Two alike fingers, 100 a year, slide under a small robot gripper and close on parts up to 46 mm below it with 35 N. With the jaws open, and zero at the gripper's centre on its underside (y along the stroke), each finger hangs from a rack above a 5.9 mm thick floor, through a 6 mm wide slot at x 13.8 that runs from y −19.9 to 28.9 and whose ends must stop the 33 mm stroke; the rack has two M3 threads at y 16 and 26. A rubber pad 15 × 36 × 1.5 mm must show its face at y 33, centred on x 0, and the other finger's arm passes at x −9.8 and beyond.

The rack is off to one side and the pad is in the middle, so the finger is a crank, milled from 6061-T6 bar. A flat arm 8.2 × 6 mm runs under the slot, and a cross piece brings the load to the centre.

On the arm stands a rounded boss 5.8 mm wide and 15.8 long. It guides the finger in the slot and meets the slot's ends after exactly 33 mm. At 6.1 mm it is 0.2 higher than the floor is thick, so two countersunk M3 screws clamp it to the rack while the floor stays free.

The finger is 16 mm wide, which carries the pad and leaves 1.8 mm to the other arm. It is 11 mm thick at the root and 8 at the tip. Gripping at the very tip, 35 N × 43 mm bend the flat arm, the weakest section, to 31 MPa, and the pad's 14 mm of side offset adds 7.

CAD program (CadQuery, mm):

```python
"""Finger."""

import cadquery as cq

GRIPPER = (42, 64, 18)
CHANNEL_DEPTH = 12.1
MODULE = 1
PINION_TEETH = 18
RACK = (10, 50, 12)
JAW_OPEN, FINGER, FINGER_TIP, FINGER_LEG, FINGER_BOSS_Y, FINGER_BOSS_X = 33, (16, 11, 46), 8, 6, (16, 26), 13.8
FINGER_PAD = (15, 36, 1.5)
JAW_FACE = JAW_OPEN + FINGER_PAD[2]
PITCH_R = MODULE * PINION_TEETH / 2
CLEAR = {2.5: 2.9, 3: 3.4, 4: 4.5, 5: 5.5, 6: 6.6, 8: 9, 10: 11, 12: 13.5}
SINK = 2.24  # ISO 10642 head, in thread diameters

RACK_X = PITCH_R - MODULE


def finger_plan():
    half, back, out = FINGER[0] / 2, JAW_FACE + FINGER[1], RACK_X + RACK[0]
    inner, front = half + 1.8, FINGER_BOSS_Y[0] - 14
    return [(-half, JAW_FACE), (inner, JAW_FACE), (inner, front), (out, front), (out, back), (-half, back)]


def finger_side():
    back = JAW_FACE + FINGER[1]
    return [(JAW_FACE, -FINGER_LEG), (back, -FINGER_LEG), (back, -FINGER[2] / 2), (JAW_FACE + FINGER_TIP, -FINGER[2]), (JAW_FACE, -FINGER[2])]


FINGER_BOSS_H = GRIPPER[2] - CHANNEL_DEPTH + 0.2


def make_finger():
    inner_corner = (FINGER[0] / 2 + 1.8, JAW_FACE, -FINGER_LEG / 2)
    leg = (
        cq.Workplane("XY")
        .polyline(finger_plan())
        .close()
        .extrude(-FINGER_LEG)
        .edges("|Z")
        .edges(cq.selectors.NearestToPointSelector(inner_corner))
        .fillet(1.6)
        .edges("|Z and (>X or <Y)")
        .fillet(2)
    )
    finger = (
        cq.Workplane("YZ")
        .polyline(finger_side())
        .close()
        .extrude(FINGER[0] / 2, both=True)
        .edges("|X and <Z")
        .edges(">Y")
        .fillet(2)
    )
    boss = (
        cq.Workplane("XY")
        .center(FINGER_BOSS_X, sum(FINGER_BOSS_Y) / 2)
        .slot2D(FINGER_BOSS_Y[1] - FINGER_BOSS_Y[0] + 5.8, 5.8, 90)
        .extrude(FINGER_BOSS_H)
    )
    # countersunk from below; on the YX plane the points are (y, x)
    return (
        leg.union(finger)
        .union(boss)
        .copyWorkplane(cq.Workplane("YX", origin=(0, 0, -FINGER_LEG)))
        .pushPoints([(y, FINGER_BOSS_X) for y in FINGER_BOSS_Y])
        .cskHole(CLEAR[3], SINK * 3, 90)
    )


result = make_finger()
```
